A suction bar is a hollow profile under vacuum. One end must be closed, yet let an ejector blow out through it.

- Bar end: 130 x 48 with 3 mm corners. Four M5 threads at ±57 across and ±16 up from its centre.
- A rubber gasket, 1.6 thick when squeezed, lies between bar and cap.
- The ejector's outlet is a 16 mm tube on the bar's centreline. It reaches 10 beyond the bar's end; the gasket seals round it.
- The foam pad glued under the bar runs 10 past the bar's end and needs backing there.
- Inside: 0.4 bar below the atmosphere.
- 80 a year; boards and stacks may knock it.

The foam decides the thickness. It runs 10 past the bar, so a 10 mm plate over the 1.6 mm gasket backs it to its end. The vacuum pulls with only about 0.04 x 122 x 40 = 195 N, which a plate that thick does not notice.

It is 6061-T6, laser-cut to the bar's own 130 x 48 outline with 3 mm corners, so no edge stands out past the bar's sides to catch a board. Four drilled 5.5 holes take the M5 cap screws; their heads stand 5 out of the outer face, where a knock can still reach them.

The centre hole is 16.5, which lets the 16 mm outlet through with a little play. The seal is the gasket's job, so the hole needs no fit. The outlet ends 1.6 inside the outer face, where a knock cannot reach it. The cap is tumbled and powder coated.

CAD program (FreeCAD, mm):

```python
"""Exhaust cap."""

import FreeCAD as App
import Part
from FreeCAD import Vector

UP = Vector(0, 0, 1)
CLEAR = {4: 4.5, 5: 5.5, 6: 6.6, 8: 9, 10: 11, 12: 13.5}


def both(v):
    return (-v, v)


def grid(xs, ys):
    return [Vector(x, y, 0) for x in xs for y in ys]


BAR_W = 130
BAR_H = 48
BAR_CORES, BAR_CAP_T = grid(both(57), both(16)), 10
EXHAUST_D = 16


def drill(shape, points, way, d, depth):
    """Holes from the given points inward."""
    return shape.cut([Part.makeCylinder(d / 2, depth, p, way) for p in points])


def cap_blank():
    cap = Part.makeBox(BAR_W, BAR_H, BAR_CAP_T, Vector(-BAR_W / 2, -BAR_H / 2, 0))
    corners = [e for e in cap.Edges if e.BoundBox.ZLength > BAR_CAP_T / 2]
    cap = cap.makeFillet(3, corners)
    return drill(cap, BAR_CORES, UP, CLEAR[5], BAR_CAP_T)


cap = cap_blank()
cap = cap.cut(Part.makeCylinder(EXHAUST_D / 2 + 0.25, BAR_CAP_T))

result = cap
Part.show(result)
```
